A storage bed without its mattress is pushed open by its lifting springs, so each of its two platforms needs a finger-turned catch at the foot; that makes 1200 a year. The catch turns on an upright steel bush of 8 mm diameter in the middle of a 20 mm wide rail, and has 8 mm of height between the rail's top and a ring spring (10 x 14 mm) that presses it down with 23 N. The platform's tube lies level with the rail, its near edge 22.5 mm from the bush's axis and 25 mm wide, and the deck on it is cut back to 50 mm from that axis. On one of the two platforms a plastic buffer, clipped over the tube within the arm's sweep, stands 2.5 mm above the tube. The tube pulls up with at most 60 N; turned aside, the catch must lie within the rail's width.

A pull of 60 N and a turn by finger suit a small moulding in PA6-GF30, red so that it is seen. The arm is 16 wide, so it parks inside the 20 rail, and reaches 38 from the axis. That laps the tube by 15.5 and stays 12 short of the deck.

The 8 mm of height is split in two: a round collar 3 high stands on the rail, and the arm above it is 5 thick. The arm therefore swings 3 clear of the tube's paint and 0.5 clear of the buffer, and the platform can rise only a little before it is caught. With the pull 30 out from the axis and the collar's edge at 7, the arm sees 60 x 23 / 67 = 21 MPa, which is low for this material.

The bore is 8.3 for free turning on the bush. A rib 2.4 wide and 3 high along the arm gives the finger something to push. Slight draft on every side lets it leave a simple two-part mould.

The model, in OpenSCAD:

```openscad
// Catch. Its origin is on the bush's axis at the arm's underside, 3 above the rail's top.

$fn = 96;

CATCH_L = 38;
CATCH_W = 16;
CATCH_T = 5;
CATCH_LIFT = 3;
CATCH_HOLE = 8.3;

eps = 0.01;

// Cylinder whose wall leans inwards by taper degrees
module tapered_cylinder(r, h, taper) {
    cylinder(h = h, r1 = r, r2 = r - h * tan(taper));
}

// Slot along x, centred, length over its round ends
module tapered_slot(length, width, h, taper) {
    hull()
        for (side = [-1, 1])
            translate([side * (length - width) / 2, 0, 0])
                tapered_cylinder(width / 2, h, taper);
}

// Turned over the foot tube, it keeps a platform shut while there is no mattress on it
module plate() {
    translate([CATCH_L / 2 - CATCH_W / 4, 0, 0])
        tapered_slot(CATCH_L + CATCH_W / 2, CATCH_W, CATCH_T, taper = 1);
}

// finger rib
module rib() {
    translate([23, 0, CATCH_T])
        tapered_slot(22 + 2.4, 2.4, 3, taper = 3);
}

module boss() {
    mirror([0, 0, 1])
        tapered_cylinder(CATCH_W / 2 - 1, CATCH_LIFT, taper = 2);
}

difference() {
    union() {
        plate();
        rib();
        boss();
    }
    translate([0, 0, -CATCH_LIFT - eps])
        cylinder(h = CATCH_LIFT + CATCH_T + 2 * eps, d = CATCH_HOLE);
}
```
